- Rear half of the round base cover of an indoor delivery robot. Datum: floor and the robot's vertical axis, rear +y, mm.
- At y = 0 it meets the front half, whose 6 mm tongue (z 68 to 280) goes behind its edge.
- Held by M4 threads under the chassis (z 38, radius 234) at (±20, 220) and (±200, 90), and on a deck (z 294.2, radius 209) at (±172, 96). It is fitted from behind.
- Carries a stick-on safety band, 16 high, seat radius 246.5, middle z 52, whose lead goes in at (60, 239), z 54; two charging strips, 52 × 11, bases at y 240, z 78 and 99, with M3 threads at x 0 and ±18, the middle one behind a 6 mm terminal sleeve; and a hatch, 298 × 182, centre z 203, on ball studs at x ±136, z 128 and 278.
- A flat-scanning laser scanner at (0, -194) looks out between z 299 and 327. Its 270 degrees reach back to y = 43 at the skin.
- Fingers reach under a stop key above its top edge, z 348.
- It bumps things at 0.1 m/s with 72 kg behind it.
- 2,000 a year.

The cover needs a smooth outside and many seats inside, so at 2,000 a year I mould it in ABS, 3 mm thick. It draws rearward, about 250 mm deep.

Six forked tabs hold it. Four slide under the chassis and two over the deck, and their slots open forward, so the skirt can be pushed on from behind. Each tab is flat where it bears and drafted beyond.

At the seams a recess takes the front half's tongue, and three fingers a side, at z 95, 160 and 225, back it up. The scanner's slot runs to y = 48 with rounded, bevelled ends. At y = 43 it is still open from z 301 to 325, enough for a flat scan near mid-height.

The hatch opening has a sunk land 24 mm wide at the sides, with a well for a grommet at each stud. The charging strips lie in pockets with 0.35 mm play and a 3 mm floor, drilled for their screws and terminals. A recess 112 mm wide, with its floor at y 229, gives fingers room under the stop key.

The part in CadQuery (millimetres):

```python
"""Rear skirt."""

import math
import cadquery as cq

RIGHT = (1, 0, 0)
BACK = (0, 1, 0)
FRONT = (0, -1, 0)
SIDES = (1, -1)  # right, left
WALL = 3
SEAM = 1
DRAFT = 1
THIN = 1.9
THICK = 4.76
SLAB = 9.53
CLEAR = {3: 3.4, 4: 4.5}  # clearance holes by thread
BASE_R, CREASE_Z = 250, 243
SKIRT_R, SKIRT_Z, LIP_R = 247, 35, 240
EDGE_R, EDGE_Z, EDGE = 246.5, 52, (16, 8)  # the band round the foot is a safety edge: its seat, its middle, its height and thickness
EDGE_LEAD_X = 60
LAP, LAP_Z, LAP_FINGERS = 6, (68, 280), (95, 160, 225)  # the front skirt's tongue lies behind the rear skirt's edge, and fingers back it
NECK_R, NECK_Z = 236, 348
SLOT_Z, SLOT_TOP, SLOT_END, SLOT_BEVEL, LEDGE_R = 296, 329, 48, (8, 1.4), 210
HATCH = (298, 182, 203)  # width, height, height of the middle
HATCH_CORNER, HATCH_LAND = 14, 24
STUD_HOLE = 6.4
STUD_WELL = 10.4
CONTACT, CONTACT_ZS, CONTACT_Y, CONTACT_PITCH = (52, 11, 9), (78, 99), 240, 36
TERMINAL = (6, 5)
GRIP, GRIP_Z, GRIP_Y = (112, 60, 8), 334, 229
GRIP_FIELD, GRIP_FIELD_Z = (92, 32, 5), 326
CHASSIS_R, CHASSIS_Z = 234, 38
CHASSIS_TOP = CHASSIS_Z + SLAB
PILLAR_L = 120
TRAY_TOP = CHASSIS_TOP + PILLAR_L + THICK
DECK_TOP = TRAY_TOP + PILLAR_L + THIN


def pair(x, y, z):
    return [(x, y, z), (-x, y, z)]


SKIRT_SCREWS = [*pair(20, 220, SKIRT_Z), *pair(200, 90, SKIRT_Z)]
LEDGE_SCREWS = pair(172, 96, DECK_TOP + WALL)
HATCH_STUDS = [(i * (HATCH[0] / 2 - 13), 184, HATCH[2] + k * (HATCH[1] / 2 - 16)) for i in SIDES for k in SIDES]
CONTACT_SCREWS = [p for z in CONTACT_ZS for p in pair(CONTACT_PITCH / 2, CONTACT_Y - WALL, z)]
TERMINAL_SCREWS = [(0, CONTACT_Y - TERMINAL[1], z) for z in CONTACT_ZS]


def block(x0, x1, y0, y1, z0, z1):
    return cq.Workplane().box(x1 - x0, y1 - y0, z1 - z0, centered=False).translate((x0, y0, z0))


def disc(x, y, z, d, height):
    return cq.Workplane("XY", origin=(x, y, z)).circle(d / 2).extrude(height)


def cup(at, d, length, start=0):
    """A cone that begins `start` behind `at` and widens toward the back."""
    x, y, z = at
    wide = d / 2 + length * math.tan(math.radians(DRAFT))
    return cq.Workplane(obj=cq.Solid.makeCone(d / 2, wide, length, cq.Vector(x, y + start, z), cq.Vector(*BACK)))


def drill(points, d, reach=12):
    """Level holes, `reach` to each side of the points, which share one depth."""
    return (
        cq.Workplane("XZ", origin=(0, points[0][1], 0))
        .pushPoints([(x, z) for x, _, z in points])
        .circle(d / 2)
        .extrude(reach, both=True)
    )


def pad(at, way, size, length, grow=0, draft=DRAFT):
    """A rounded rectangle (width, height, corner) that narrows along `way`."""
    outline = cq.Sketch().rect(size[0] + 2 * grow, size[1] + 2 * grow).vertices().fillet(size[2] + grow)
    return cq.Workplane(cq.Plane(at, RIGHT, way)).placeSketch(outline).extrude(length, taper=draft)


def base_radius(z):
    return BASE_R + (NECK_R - BASE_R) * (z - CREASE_Z) / (NECK_Z - CREASE_Z)


def base(inset):
    foot = (SKIRT_R - inset, SKIRT_Z + 1 + inset)
    crease = (BASE_R - inset, CREASE_Z)
    low, top = SKIRT_Z - 2 + inset, NECK_Z + 40
    profile = (
        cq.Sketch()
        .polygon([(0, low), (CHASSIS_R - 16, low), foot, crease, (base_radius(top) - inset, top), (0, top), (0, low)])
        .vertices(cq.selectors.NearestToPointSelector((*foot, 0)))
        .fillet(7 - inset)
        .reset()
        .vertices(cq.selectors.NearestToPointSelector((*crease, 0)))
        .fillet(60 - inset)
    )
    return cq.Workplane("XZ").placeSketch(profile).revolve(360, (0, 0, 0), (0, 1, 0))


def lap_section(outer, inner, grow):
    """The strip between two depths under the skin."""
    z0, z1 = LAP_Z[0] - grow, LAP_Z[1] + grow

    def line(inset):
        slope = (BASE_R - SKIRT_R) / (CREASE_Z - SKIRT_Z - 1 - inset)
        return [
            (BASE_R - inset - slope * (CREASE_Z - z0), z0),
            (BASE_R - inset, CREASE_Z),
            (base_radius(z1) - inset, z1),
        ]

    points = line(outer) + line(inner)[::-1]
    return (
        cq.Sketch()
        .polygon(points + points[:1])
        .vertices(cq.selectors.NearestToPointSelector((BASE_R - outer, CREASE_Z, 0)))
        .fillet(60 - outer)
        .reset()
        .vertices(cq.selectors.NearestToPointSelector((BASE_R - inner, CREASE_Z, 0)))
        .fillet(60 - inner)
        .reset()
    )


def lap(outer, inner, grow=0):
    """A blade at both seams of the skirts, between two depths under the skin; it narrows toward the rear."""
    length = LAP + SEAM + grow
    slim = length * math.tan(math.radians(DRAFT))
    blade = (
        cq.Workplane(cq.Plane((0, -SEAM, 0), (-1, 0, 0), BACK))
        .placeSketch(
            lap_section(outer, inner, grow),
            lap_section(outer + slim, inner - slim, grow - slim).moved(cq.Location(cq.Vector(0, 0, length))),
        )
        .loft(ruled=True)
    )
    return blade.union(blade.mirror("YZ"))


def edge_groove():
    """The seat of the safety edge, with sides at 45 degrees."""
    high = EDGE[0] / 2 + 0.3
    return (
        cq.Workplane("XZ")
        .polyline([(EDGE_R, EDGE_Z - high), (EDGE_R + WALL, EDGE_Z - high - WALL), (EDGE_R + WALL, EDGE_Z + high + WALL), (EDGE_R, EDGE_Z + high)])
        .close()
        .revolve(360, (0, 0, 0), (0, 1, 0))
    )


def slot_ends():
    outline = (
        cq.Sketch()
        .polygon([(-5, SLOT_Z + 0.6), (SLOT_END, SLOT_Z + 2), (SLOT_END, SLOT_TOP - 1), (-5, SLOT_TOP), (-5, SLOT_Z + 0.6)])
        .vertices(">X")
        .fillet(14)
    )
    return cq.Workplane("YZ").placeSketch(outline).extrude(BASE_R + 5, both=True)


def skirt_fixings(body):
    """The sunk seats of a hatch and of the safety edge, and the forked tabs that slide under the chassis and over the scanner deck."""
    width, height, z = HATCH
    size = (width, height, HATCH_CORNER)
    body = body.union(pad((0, 170, z), BACK, size, 85, 1.6, -DRAFT).intersect(base(WALL / 2)).cut(base(WALL + 2.6)))
    body = body.cut(pad((0, BASE_R + 1, z), FRONT, size, 75).cut(base(WALL + 0.3)))
    body = body.cut(pad((0, BASE_R, z), FRONT, (width - 2 * HATCH_LAND, height - 14, 8), 75))

    # sunk cups with a grommet's hole in a 2.5 floor
    floors = [(x, y + 2.5, z) for x, y, z in HATCH_STUDS]
    within = base(WALL + 1.4)
    for p in floors:
        body = body.union(cup(p, STUD_WELL + 4.6, 36, -2.5).intersect(within))
        body = body.cut(cup(p, STUD_WELL, 36))
    body = body.cut(drill(floors, STUD_HOLE, 3))

    body = body.cut(edge_groove())
    edge_lead = (EDGE_LEAD_X, math.sqrt(EDGE_R ** 2 - EDGE_LEAD_X ** 2), EDGE_Z + 2)
    body = body.cut(drill([edge_lead], 8))

    for (x, y, _), low in [(p, SKIRT_Z) for p in SKIRT_SCREWS] + [(p, DECK_TOP) for p in LEDGE_SCREWS]:
        seat, away, plate = (low + WALL, -1, CHASSIS_R) if low == SKIRT_Z else (low, 1, LEDGE_R - 1)  # flat where it lies on the plate, drafted elsewhere
        flat = math.sqrt(plate ** 2 - (abs(x) - 7) ** 2) - abs(y) - 3
        section = [(-6, 0), (flat, 0), (96, (flat - 96) / 100), (96, WALL + 0.96), (-6, WALL - 0.06)]
        tab = (
            cq.Workplane("YZ", origin=(x - 10, 0, 0))
            .polyline([(y + u, seat + away * v) for u, v in section])
            .close()
            .extrude(20)
            .intersect(pad((x, y - 6, low), BACK, (13, 20, 1), 102, draft=-0.6))
            .intersect(disc(0, 0, 0, 2 * LIP_R + 6, 50) if low == SKIRT_Z else base(WALL / 2))
        )
        body = body.union(tab)
        fork = block(x - CLEAR[4] / 2, x + CLEAR[4] / 2, y - 8, y, low, low + WALL)
        body = body.cut(disc(x, y, low, CLEAR[4], WALL).union(fork))
    return body


skirt = (
    base(0)
    .cut(base(WALL))
    .intersect(block(-300, 300, SEAM / 2, 300, 0, NECK_Z))
    .cut(disc(0, 0, 0, 2 * LIP_R, 60))
    .cut(slot_ends())
)

# the slot's bevel is wide on the skin and shallow in the wall; chamfer lays its first length on the edge's first face
for side in SIDES:
    middle = (side * NECK_R, SLOT_END, (SLOT_Z + SLOT_TOP) / 2)
    edge = skirt.edges(cq.selectors.NearestToPointSelector(middle)).val()
    first = next(f for f in skirt.faces().vals() if any(e.isSame(edge) for e in f.Edges()))
    bevel = SLOT_BEVEL if first.geomType() == "CONE" else SLOT_BEVEL[::-1]
    skirt = skirt.newObject([edge]).chamfer(*bevel)

for side in SIDES:  # the slot's floor runs on to its ends
    skirt = skirt.union(
        pad((side * (LEDGE_R + 20), SEAM / 2, SLOT_Z - 0.3), BACK, (40, 1.6, 0.4), 130, draft=-0.6).intersect(base(WALL * 2 / 3))
    )
    for z in LAP_FINGERS:
        skirt = skirt.union(
            pad((side * (SKIRT_R - 1), SEAM / 2, z), BACK, (10, 1.2, 0.3), 70, draft=-0.55).intersect(base(WALL / 2))
        )
skirt = skirt.cut(lap(WALL / 2, WALL + 0.15, 1))

# finger recess under the stop key
skirt = skirt.union(
    pad((0, GRIP_Y - WALL, GRIP_Z), BACK, GRIP, 20, 2.2, -DRAFT)
    .intersect(base(WALL / 2))
    .intersect(block(-99, 99, 0, 300, 0, NECK_Z))
)
skirt = skirt.cut(pad((0, BASE_R, GRIP_Z), FRONT, GRIP, BASE_R - GRIP_Y))
field = (0, GRIP_Y - 0.7, GRIP_FIELD_Z)
skirt = skirt.cut(pad(field, BACK, GRIP_FIELD, 1, 1.2, -10).cut(pad(field, BACK, GRIP_FIELD, 1, 0, 10)))  # a groove 0.7 deep that frames a field on the recess's floor

skirt = skirt_fixings(skirt)

for z in CONTACT_ZS:  # pockets of the charging strips
    skirt = skirt.union(
        pad((0, CONTACT_Y - WALL, z), BACK, (CONTACT[0], CONTACT[1], 5), 10, 2.4, -DRAFT).intersect(base(WALL / 2))
    )
    skirt = skirt.cut(
        pad((0, BASE_R, z), FRONT, (CONTACT[0], CONTACT[1], CONTACT[1] / 2 - 0.2), BASE_R - CONTACT_Y, 0.35)
    )
skirt = skirt.cut(drill(CONTACT_SCREWS, CLEAR[3]))
skirt = skirt.cut(drill(TERMINAL_SCREWS, TERMINAL[0] + 1))

result = skirt
```
